At the undriven end of a robot vacuum's main brush, this part closes the tube and holds the steel pin that the brush turns on. The tube is ABS, 20 mm outside and 12 mm inside. From its end face, positive outward, a bronze bush for the pin spans 7.7 to 13.7 mm, and a fixed wall stands at 4 mm. The pin is 2.96 mm in diameter and 18 mm long. The brush turns at 1,380 rpm; a jam puts up to 8 N across the pin at the bush. Hair creeps along the tube towards the bearing. Yearly need: 100,000.

ABS lets the cap be welded to the ABS tube, and the shape suits a simple two-part mould.

A spigot fills the 12 mm bore for 9.5 mm and tapers slightly for entry. Outside the tube, a 1.5 mm disc of 26 mm diameter stands 3 mm proud all round as a shield against hair. It leaves 2.5 mm to the fixed wall.

The pin sits 6 mm deep in a blind bore of 2.92 mm, a light press, so its tip ends just inside the bush. The 8 N act 9.2 mm from the cap's face, 12.2 mm from the middle of the seat. The pressure at the bore's edge is 6 × 98 / (2.96 × 6²) + 0.5 = 6 MPa, low for ABS.

A ring-shaped core from the inner end leaves walls of about 1.5 mm round the pin and under the weld. A solid spigot would sink and pull the bore out of round.

CAD program (CadQuery, mm):

```python
"""Idle cap. Z points outward; its zero is the disc's outer face, 1.5 mm outside the tube's end face."""

import math
import cadquery as cq

CORE_BORE = 12
ROLLER_PIN_SEAT = 6
ROLLER_PIN_D = 2.96


def tan(degrees):
    return math.tan(math.radians(degrees))


def turned(points):
    """A half section (r, z) revolved about Z."""
    return cq.Workplane("XZ").polyline(points).close().revolve(360, (0, 0, 0), (0, 1, 0))


SHIELD_T = 1.5
pin_d = ROLLER_PIN_D - 0.04
core_top = -ROLLER_PIN_SEAT - 1.2
core = turned([(0, -11), (1.5, -11), (1.5 - (core_top + 11) * tan(1), core_top), (0, core_top)])
groove = turned([(3, -11), (4.3, -11), (4.2, -2), (3.1, -2)])

cap = (
    turned([(0, 0), (13, 0), (13, -SHIELD_T), (CORE_BORE / 2, -SHIELD_T), (CORE_BORE / 2 - 0.15, -10.5), (CORE_BORE / 2 - 0.5, -11), (0, -11)])
    .faces(">Z")
    .workplane(origin=(0, 0, 0))
    .cskHole(pin_d, pin_d + 2 * 0.3, 90, depth=ROLLER_PIN_SEAT)
    .cut(core)
    .cut(groove)
)

result = cap
```
